A robot's suction tool hangs from a tubular column. This part joins the column to the wand beside it and carries the air fittings.

Datum: column axis, upper face; (x, y) in mm.
- Column from above: 56 outside, 42 bore, to be centred; four M4 screws on a 49 circle at 45° to the axes, a 4 mm pin at (24.5, 0).
- Wand socket from below at (0, -90): 26 spigot right through, four M4 screws on a 43 circle, also at 45°.
- On top: a manifold with M4 screws at (-20, -132), (22, -132), (26, -73), (73, -73); three guides with M4 screws 62 and 75 from (5, -72), at 20, 145 and 222°.
- Below: M16 x 1.5 glands at (92, -126), (92, -104), (92, -82); M6 studs at (-46, -70), (62, -120).
- Three 5 mm tubes pass near (-4, -44).
- Wand: 70 N upward, 16 Nm bending.
- Keep it light. 100 a year.

Everything attaches from above or below, so a flat plate does the whole job. Its outline is a band drawn tightly round the fittings, which saves weight. It is laser-cut, and the fits and threads follow on the mill.

I choose 6 mm. The column sits in a recess 2 mm deep that centres it, which leaves 4 mm under its end. The wand's load at the column's near edge is about 16 + 70 x 0.062 = 20.3 Nm. If a strip only 56 wide and 4 thick carried all of it, the stress would be 20,300/149 = 136 MPa.

The threads ask for more than the bending does. Fifteen of them are only 6 mm long, and fitters will undo them, so I take 7075-T6 and not a softer alloy.

A 26 mm window lets the three small tubes through, and a 30 mm one opens into the column. The plate is anodised black.

The part in build123d (millimetres):

```python
"""Head plate. z = 0 is the column's top, 106 above the plate's upper face."""

from dataclasses import dataclass, replace
from math import acos, atan2, cos, degrees, hypot, radians, sin, tan
from build123d import *

WAND_Y = -90
COLUMN_L = 106
COLUMN_D = 56
COLUMN_BORE = 42
COLUMN_PILOT = 2
HEAD_T, HEAD_PLAN = 6, ((0, 0, 32), (-55, -28, 14), (-52, -126, 14), (90, -128, 14), (90, -48, 14))
COIL_AT = (5, -72)
GUIDE_ANGLES = (222, 145, 20)
GUIDE_FOOT = 12
SOCKET_SPIGOT = 26
HEAD_PORTS = ((92, -126), (92, -104), (92, -82))
GLAND = 16
PITCH = {2: 0.4, 2.5: 0.45, 3: 0.5, 4: 0.7, 5: 0.8, 6: 1, 8: 1.25, 10: 1.5, 12: 1.75, 16: 2}
WASHERS = {8: (8.4, 16, 1.6), 12: (13, 24, 2.5)}  # ISO 7089
CLEARANCE = {2: 2.4, 2.5: 2.9, 3: 3.4, 4: 4.5, 5: 5.5, 6: 6.6, 8: 9, 12: 13.5}
SINK = {2: 4.4, 2.5: 5, 3: 6, 4: 7.5, 5: 9.5, 6: 11, 8: 14, 12: 20}
DOWN = Rot(180, 0, 0)


def polar(r, angle, centre=(0, 0)):
    return centre[0] + r * cos(radians(angle)), centre[1] + r * sin(radians(angle))


def circle_of(count, pcd, first=None):
    first = 180 / count if first is None else first
    return tuple(polar(pcd / 2, first + k * 360 / count) for k in range(count))


@dataclass(frozen=True)
class Holes:
    """Like holes in one face, whose z points out of the metal. kind: drill, flat (bottomed), tap or ream.
    sunk: depth of a counterbore of diameter sink; without it, a countersink."""

    kind: str
    d: float
    depth: float
    face: Location
    spots: tuple = ((0, 0),)
    through: bool = False
    sink: float = 0
    sunk: float = 0
    fine: float = 0

    pitch = property(lambda s: s.fine or PITCH[s.d])
    drill = property(lambda s: round(s.d - s.pitch + 0.001, 2 if s.d <= 3 else 1) if s.kind == "tap" else s.d)
    drilled = property(lambda s: s.depth + (0 if s.through else 2 * s.pitch if s.kind == "tap" else 1 if s.kind == "ream" else 0))

    def at(self, place):
        return replace(self, face=place * self.face)

    def places(self):
        return [self.face * Pos(*spot) for spot in self.spots]

    def threads(self):
        return [{"male": False, "d": self.d, "pitch": self.pitch, "from": list(p.position), "to": list((p * Pos(0, 0, -self.depth)).position)}
                for p in self.places()]


@dataclass(frozen=True)
class Screws:
    """Like screws whose heads bear on one face; grip is what they clamp."""

    d: float
    length: float
    grip: float
    face: Location
    spots: tuple = ((0, 0),)
    standard: str = "ISO4762"

    label = property(lambda s: f"{s.standard} M{s.d:g}x{s.length:g}")

    def at(self, place):
        return replace(self, face=place * self.face)

    def places(self):
        return [self.face * Pos(*spot) for spot in self.spots]

    def clear(self, sunk=0, depth=None):
        return Holes("drill", CLEARANCE[self.d], (depth or self.grip) + sunk, self.face * Pos(0, 0, sunk), self.spots, True,
                     SINK[self.d] if sunk else 0, sunk)

    def washer_places(self):
        return [place * Pos(0, 0, -WASHERS[self.d][2]) for place in self.places()]

    def spot_faced(self, sunk):
        """Clearance holes, each with a seat for a washer."""
        _, outside, t = WASHERS[self.d]
        return Holes("drill", CLEARANCE[self.d], self.grip - t + sunk, self.face * Pos(0, 0, sunk - t), self.spots, True, outside + 1, sunk)

    def tapped(self, through=0):
        depth = through or round(self.length - self.grip + 2 * PITCH[self.d], 1)
        return Holes("tap", self.d, depth, self.face * Pos(0, 0, -self.grip), self.spots, bool(through))


def drill(*patterns):
    """Cuts the holes into the part that is being built."""
    cutters = []
    for h in patterns:
        r, tip = h.d / 2, 0 if h.through or h.kind == "flat" else h.drill / 2 * tan(radians(31))
        mouth = [(0, 0), (h.sink / 2, 0), (h.sink / 2, -h.sunk), (r, -h.sunk)] if h.sunk else [(0, 0), (r, 0)]
        mouth = [(0, 0), (h.sink / 2, 0), (r, r - h.sink / 2)] if h.sink and not h.sunk else mouth
        end = [(h.drill / 2, -h.depth), (h.drill / 2, -h.drilled)] if h.drilled > h.depth else []
        cutter = solid_of([*mouth, (r, -h.depth), *end, (0, -h.drilled - tip)])
        cutters += [place * cutter for place in h.places()]
    add(cutters, mode=Mode.SUBTRACT)


def broken(points):
    """The outline with its corners cut: a third number on a point is the size of its chamfer."""
    out = []
    for before, p, after in zip([points[-1], *points], points, [*points[1:], points[0]]):
        for q in (before, after) if len(p) > 2 else (None,):
            share = p[2] / hypot(q[0] - p[0], q[1] - p[1]) if q else 0
            out.append((p[0] + (q[0] - p[0]) * share, p[1] + (q[1] - p[1]) * share) if q else tuple(p))
    return [p for p, q in zip(out, [*out[1:], out[0]]) if hypot(p[0] - q[0], p[1] - q[1]) > 1e-6]


def shape(points, plane=Plane.XZ, r=0):
    """A polygon; on the default plane it is the half section (radius, z) of a turned piece."""
    points = broken(points)
    area = sum(p[0] * q[1] - q[0] * p[1] for p, q in zip(points, [*points[1:], points[0]]))
    with BuildSketch(plane) as sketch:
        Polygon(*(points if area > 0 else points[::-1]), align=None)
        if r:
            fillet(sketch.vertices(), r)
    return sketch.sketch


def solid_of(points):
    with BuildPart() as part:
        revolve(shape(points), Axis.Z)
    return part.part


def tangent(a, b):
    """The outward direction of the side that runs from circle a to circle b, counterclockwise."""
    return degrees(atan2(b[1] - a[1], b[0] - a[0]) - acos((a[2] - b[2]) / hypot(b[0] - a[0], b[1] - a[1])))


def wrap(circles, plane, grow=0):
    """The outline of a band laid round circles (x, y, r), given counterclockwise."""
    circles = [(x, y, r + grow) for x, y, r in circles]
    with BuildSketch(plane) as sketch:
        with BuildLine():
            for before, c, after in zip([circles[-1], *circles], circles, [*circles[1:], circles[0]]):
                start, end = tangent(before, c), tangent(c, after)
                CenterArc(c[:2], c[2], start, (end - start) % 360)
                Line(polar(c[2], end, c), polar(after[2], end, after))
        make_face()
    return sketch.sketch


def disc(d, plane, *spots):
    with BuildSketch(plane) as sketch:
        with Locations(*(spots or [(0, 0)])):
            Circle(d / 2)
    return sketch.sketch


def dowel_hole(dowel, face, through=0):
    """For one half of the pin that clocks the plate on the column."""
    d, length, r = dowel
    return Holes("ream", d, through or length / 2 + 0.5, face, ((r, 0),), bool(through))


HEAD_TOP = -COLUMN_L
HEAD_LOW = HEAD_TOP - HEAD_T
COLUMN_SCREWS = Screws(4, 12, HEAD_T - COLUMN_PILOT, Pos(0, 0, HEAD_LOW) * DOWN, circle_of(4, (COLUMN_D + COLUMN_BORE) / 2))
COLUMN_END, COLUMN_DOWEL = COLUMN_L + COLUMN_PILOT, (4, 8, (COLUMN_D + COLUMN_BORE) / 4)  # a recess centres the head, and a pin clocks it
SOCKET_SCREWS = Screws(4, 14, HEAD_T, Pos(0, WAND_Y, HEAD_TOP), circle_of(4, 43))
MANIFOLD_SCREWS = Screws(4, 10, 4.5, Pos(0, 0, HEAD_TOP + 4.5), ((-20, -132), (22, -132), (26, -73), (73, -73)))
GUIDE_SCREWS = Screws(4, 18, GUIDE_FOOT, Pos(0, 0, GUIDE_FOOT), ((62, 0), (75, 0)))
SWITCH_AT, LAMP_AT = (-46, -70), (62, -120)


def head_plate_holes():
    top, recess = Pos(0, 0, HEAD_TOP), Pos(0, 0, -COLUMN_END)
    return [Holes("drill", CLEARANCE[4], COLUMN_SCREWS.grip, recess, COLUMN_SCREWS.spots, True), dowel_hole(COLUMN_DOWEL, recess, COLUMN_SCREWS.grip),
            SOCKET_SCREWS.clear(), MANIFOLD_SCREWS.tapped(HEAD_T),
            Holes("tap", 4, HEAD_T, top, tuple(polar(r, a, COIL_AT) for a in GUIDE_ANGLES for r, _ in GUIDE_SCREWS.spots), True),
            Holes("tap", GLAND, HEAD_T, top, HEAD_PORTS, True, fine=1.5), Holes("tap", 6, HEAD_T, top, (SWITCH_AT, LAMP_AT), True)]


HEAD_WINDOWS = ((SOCKET_SPIGOT, (0, WAND_Y)), (30, (0, 0)), (26, (-4, -44)))


def through(p, face, spots=((0, 0),), bite=17, cells=1, d=None, sunk=True):
    """Not used for this plate: screws through a slotted profile."""
    grip = cells * p.cell - p.floor * sunk
    return Screws(d or p.thread, 5 * round((grip + bite) / 5), grip, face * Pos(0, 0, grip), spots)


with BuildPart() as part:
    extrude(wrap(HEAD_PLAN, Plane.XY.offset(HEAD_LOW)), HEAD_T)
    for d, at in HEAD_WINDOWS:
        extrude(disc(d, Plane.XY.offset(HEAD_LOW), at), HEAD_T, mode=Mode.SUBTRACT)
    extrude(disc(COLUMN_D, Plane.XY.offset(HEAD_TOP)), -COLUMN_PILOT, mode=Mode.SUBTRACT)
    drill(*head_plate_holes())

result = part.part
```
